In a robotic mower's height adjuster, a turning cap must stay down on a fixed tower of 69 mm outside radius, even when someone picks up the whole 8 kg machine by the dial on top, a 78 N pull. Heights count from the top of the tower's inner wall: the cap's flange, 113 mm across, ends at 5 mm, the tower's outer wall and its four screw posts end at 5.3 mm, the posts at radius 61.5 and angles of 45°, 135°, 225° and 315°, for 3.9 mm screws, and above the flange the cap's flutes turn at 107.4 mm across. A click spring must be held with a 2.9 mm screw at radius 62, angle 110°, on a face at 15.3 mm. The room is dry but warm, and the yearly need is 30,000.

The ring has to hold a flange down without braking it. It rests on the posts and the tower's outer wall, 0.3 mm above the flange, so the cap turns freely however tight the screws are. A bore of 108.4 mm clears the flutes by 0.5 mm and still covers 2.3 mm of the flange all round.

The pull gives 20 N a screw, but the screws are 87 mm apart and a flat 2.5 mm plate would bow between them. An upturned rim, 2 mm thick and 7 mm high overall, stiffens those spans. Glass-filled PA6 keeps its stiffness in a warm housing, and the flat underside makes a simple parting for the mould.

A boss of 6.4 mm rises 10 mm to carry the click spring, with its pilot hole cored right through. Four curved windows lie between the screws.

The part in build123d (millimetres):

```python
"""Tower ring. Traps the cap's flange, and that of the nut pressed into the cap, on the tower.

z counts from the ground; the top of the tower's inner wall lies at z = TOWER_TOP.
"""

import math
from build123d import *

DRAFT = 0.6
WALL = 2.5
BIG_HOLE = 4.6
SMALL_PILOT = 2.3
SMALL_BOSS = 6.4
TOWER_R = 69
TOWER_TOP = 124
TOWER_BOSS_R = 61.5
NUT_FLANGE = 3
CAP_FLANGE = 2
RING_Z = TOWER_TOP + NUT_FLANGE + CAP_FLANGE + 0.3
CAP_R = 52.4
CLICK_ANGLE, CLICK_SCREW_R = 110, 62
RING_WINDOW, RING_WINDOW_AT = (58.5, 64.5, 13), 80  # inner and outer radius, half angle


def polar(r, angle):
    return r * math.cos(math.radians(angle)), r * math.sin(math.radians(angle))


def turns(corners):
    """Each corner with its radius and the directions in which the outline comes and goes."""
    points = [Vector(*c[:2]) for c in corners]
    for k, c in enumerate(corners):
        yield points[k], c[2] if len(c) > 2 else 0, (points[k] - points[k - 1]).normalized(), (points[(k + 1) % len(points)] - points[k]).normalized()


def grown(corners, by):
    """The outline offset outward."""
    hand = math.copysign(1, sum(a[0] * b[1] - a[1] * b[0] for a, b in zip(corners, [*corners[1:], corners[0]])))
    out = []
    for point, r, come, go in turns(corners):
        point = point + (come + go).cross(Vector(0, 0, hand)) * (by / (1 + come.dot(go)))
        out.append((point.X, point.Y, max(r + by * hand * math.copysign(1, come.cross(go).Z), 0.1) if r else 0))
    return out


def outline(corners, z=0):
    """The lines and arcs of an outline, at height z."""
    arcs = []
    for point, r, come, go in turns(corners):
        point, half = point + Vector(0, 0, z), math.radians(come.get_angle(go)) / 2
        arcs.append((point - come * r * math.tan(half), point + (go - come).normalized() * r * (1 / math.cos(half) - 1), point + go * r * math.tan(half)) if r else (point,))
    edges = []
    for this, following in zip(arcs, [*arcs[1:], arcs[0]]):
        edges += [Edge.make_three_point_arc(*this)] if len(this) == 3 else []
        edges.append(Edge.make_line(this[-1], following[0]))
    return edges


def drafted(shape, z0, z1, draft=DRAFT, true_at=None):
    """An outline extruded from z0 to z1. It narrows on the way, and has its stated size at z0 or at true_at."""
    slope = math.tan(math.radians(draft)) * math.copysign(1, z1 - z0)
    low, high = sorted((z0, z1))
    by = [slope * ((z0 if true_at is None else true_at) - z) for z in (low, high)]
    if not isinstance(shape, list):
        base = Plane.XY.offset(low)
        return Solid.make_cone(shape / 2 + by[0], shape / 2 + by[1], high - low, base) if draft else Solid.make_cylinder(shape / 2, high - low, base)
    if not draft:
        return Solid.extrude(Face(Wire(outline(shape, low))), (0, 0, high - low))
    lower, upper = outline(grown(shape, by[0]), low), outline(grown(shape, by[1]), high)
    faces = [Face(Wire(lower)), Face(Wire(upper))]
    for a, b in zip(lower, upper):
        if a.geom_type == GeomType.LINE:
            faces.append(Face(Wire.make_polygon([a @ 0, a @ 1, b @ 1, b @ 0])))
        else:
            faces.append(Face.revolve(Edge.make_line(a @ 0, b @ 0), math.degrees(a.length / a.radius), Axis(a.arc_center, (a @ 0 - a.arc_center).cross(a % 0))))
    return Solid(Shell(faces))


def pad(shape, z0, z1, draft=DRAFT, on=Plane.XY, true_at=None):
    add(on * drafted(shape, z0, z1, draft, true_at))


def pocket(shape, z0, z1, draft=DRAFT, on=Plane.XY, true_at=None):
    add(on * drafted(shape, z0, z1, draft, true_at), mode=Mode.SUBTRACT)


def drill(d, z0, z1, on=Plane.XY):
    pocket(d, z0, z1, 0, on)


def pilot_hole(d, mouth, bottom):
    """A cored hole for a thread-forming screw. It has its stated size half way down."""
    return drafted(d, mouth, bottom, true_at=(mouth + bottom) / 2)


def cut(solids):
    add(solids, mode=Mode.SUBTRACT)


with BuildPart() as ring:
    pad(2 * TOWER_R - 1, RING_Z, RING_Z + WALL)
    pad(2 * TOWER_R - 1.2, RING_Z + 1, RING_Z + 7)
    pocket(2 * TOWER_R - 5.2, RING_Z + WALL, RING_Z + 8, -DRAFT)
    drill(2 * CAP_R + 3.6, RING_Z - 1, RING_Z + 4)
    with PolarLocations(TOWER_BOSS_R, 4, 45):
        drill(BIG_HOLE, RING_Z - 1, RING_Z + 4)
    inner, outer, half = RING_WINDOW
    window = [(*polar(outer, -half), 0.8), (outer / math.cos(math.radians(half)), 0, outer - 8), (*polar(outer, half), 0.8),
              (*polar(inner, half), 0.8), (inner / math.cos(math.radians(half)), 0, inner - 8), (*polar(inner, -half), 0.8)]
    with PolarLocations(0, 4, RING_WINDOW_AT):
        pocket(window, RING_Z - 1, RING_Z + 4, -DRAFT)
    with Locations(polar(CLICK_SCREW_R, CLICK_ANGLE)):
        pad(SMALL_BOSS, RING_Z + 1, RING_Z + 10)
        cut(pilot_hole(SMALL_PILOT, RING_Z + 11, RING_Z - 1))

result = ring.part
```
